Your piece holds the live terminal of a diode in the middle of its steel cap, insulates it for 1200 V and keeps the case gas-tight from -40 to 150 °C.

Take the cap's top face as zero. The hole in the cap is 9.8 mm across and 2.8 mm deep, with its upper edge rounded by 0.2 mm. A chromium steel tube, 3.3 mm outside, stands on the axis from 3.1 mm below zero to 1.3 mm above. The tube is brazed to a copper terminal from 0.5 mm above zero upward; stay clear of that joint. Steel cap and tube grow 13.3 and 11.2 ppm/K. The cable can pull 90 N upward on the tube, and 11 N sideways at 8.8 mm above zero. One firing near 970 °C is available for the assembly. Allow for 200,000 a year.

Only a fused joint will be gas-tight on both metals, so I use glass. Soda-lime glass grows about 9.4 ppm/K, less than the steel cap. On cooling the cap closes on it and keeps it in compression, which glass bears well.

It starts as a plain pressed ring with play to drop in, and melts out to the cap and the tube in the firing. The fused piece runs from the bottom of the hole to 0.2 mm below the cap's face, where the rounded edge begins. That makes it 2.6 mm deep, with the top sagging by 0.15 mm between the metals. It ends 0.7 mm short of the braze.

The cable's pull gives 90/(π x 3.3 x 2.6) = 3.3 MPa of shear at the tube; the sideways bending is to be tested. Between tube and cap lie 3.25 mm of glass, a short surface path for 1200 V, so the top must be kept clean and dry.

The model, in build123d:

```python
"""Insulator. The glass as fused: it has run out to cap and tube, and sags a little between them.
Heights count from the bottom of the hole, 2.8 below the cap's top face."""

from build123d import *

SEAL_D = 9.8
EDGE_R = 0.2
SEAL_L = 2.8
MENISCUS = 0.15
TUBE_D = 3.3

top, bore, rim = SEAL_L - EDGE_R, TUBE_D / 2, SEAL_D / 2
with BuildPart() as glass:
    with BuildSketch(Plane.XZ):
        with BuildLine():
            Polyline((bore, top), (bore, 0), (rim, 0), (rim, top))
            SagittaArc((rim, top), (bore, top), MENISCUS)
        make_face()
    revolve(axis=Axis.Z)

result = glass.part
```
